Datum: the ring's axis and the middle of its width.

- **Job:** carry a full circle of rollers in a housing, guide their ends, and keep them in when the ring inside them is withdrawn.
- **Housing:** bore 150 mm H7, seat 51 mm wide, fillets up to 2 mm, shoulder of 138 mm bore at one face.
- **Rollers:** 14, each 24 × 36 mm with R1 corners, centred on the mid-plane. The circle under them is 84.14 mm across. End play 0.06 mm.
- **Filling:** through the bore; this piece may be 100 °C warmer than the rollers.
- **Passing through the bore:** an inner ring 93.5 mm across.
- **Load:** 385 kN radial at standstill, 138 kN on the heaviest roller; 11.5 kN thrust through the roller ends toward the shoulder.
- **Environment:** oil, −20 to 100 °C.
- **Shop limit:** no tool cuts behind a face inside a bore.
- **Quantity:** 5,000 a year.

The rollers set the raceway: 84.14 + 2 × 24 = 132.14 mm. At that size the widest gap between rollers is 0.38 mm less than a roller, so the set locks when cold, and warming the ring by 100 °C lets the last one in.

Rolling contact at 138 kN needs hard steel, so the ring is 100Cr6 at 60 HRC, turned from tube, hardened, ground and honed. The wall behind the raceway is 8.9 mm.

Two integral ribs stand 36.06 mm apart and fill the rest of the width, 7.5 mm each. Their 121.6 mm bore passes the inner ring freely and leaves about 3.6 mm of height in contact with the roller ends. Spread evenly, 11.5 kN shears a rib root at only 3.7 MPa.

Undercuts 0.3 mm deep give the raceway wheel its run-out. The rib roots cannot be undercut, so they stay 0.1 mm proud, under the rollers' R1 corners. The outside corners are R3, to clear the housing fillet.

The part in CadQuery (millimetres):

```python
"""Outer ring."""

import cadquery as cq

OUTSIDE = 150  # ISO 15 and ISO 492 normal class, for a housing of 150 H7
WIDTH = 51
CORNER = 3  # ISO 582, 2.1 at least: clears a fillet of 2 in the housing
ROLLER_D, ROLLER_L = 24, 36  # DIN 5402-1
SET_BORE = 84.14  # under the rollers when they lie on the outer raceway
END_PLAY = 0.06  # of the rollers between the outer ribs
OUTER_RIB = 121.6
RIB_EDGE = 0.8  # at the ring's face
RIB_TIP = 0.6  # chamfer toward the rollers
RELIEF, RELIEF_W, RELIEF_R = 0.3, 1.15, 0.5  # grinding undercut in the raceway at each rib; it ends at the roller's corner
ROOT_H, ROOT_STEP = 0.5, 0.1  # the outer ribs' hidden roots stay unground under the roller's corner, as no tool reaches behind their faces
OUTER_RACE = SET_BORE + 2 * ROLLER_D
FACE = WIDTH / 2
RIB_FACE = (ROLLER_L + END_PLAY) / 2
RELIEF_FOOT = RIB_FACE - RELIEF_W + RELIEF  # of the undercut's 45 degree ramp
OUTER_ROOT = RIB_FACE - ROOT_STEP


def corner(radius, height):
    """Selects the corner of a section that lies at the given radius and height."""
    return cq.selectors.NearestToPointSelector((radius, height, 0))


outside, race, rib = OUTSIDE / 2, OUTER_RACE / 2, OUTER_RIB / 2
section = (
    cq.Sketch()
    .polygon([
        (race, 0), (outside, 0), (outside, FACE), (rib, FACE), (rib, RIB_FACE), (race - ROOT_H, RIB_FACE),
        (race - ROOT_H + 2 * ROOT_STEP, OUTER_ROOT), (race + RELIEF, OUTER_ROOT), (race + RELIEF, RELIEF_FOOT),
        (race, RIB_FACE - RELIEF_W), (race, 0),
    ])
    .vertices(corner(outside, FACE)).fillet(CORNER).reset()
    .vertices(corner(race + RELIEF, OUTER_ROOT) + corner(race + RELIEF, RELIEF_FOOT)).fillet(RELIEF_R).reset()
    .vertices(corner(rib, FACE)).chamfer(RIB_EDGE).reset()
    .vertices(corner(rib, RIB_FACE)).chamfer(RIB_TIP).reset()
)
ring = (
    cq.Workplane("XZ")
    .placeSketch(section)
    .revolve(360, (0, 0, 0), (0, 1, 0))
    .mirror("XY", union=True)
)

result = ring
```
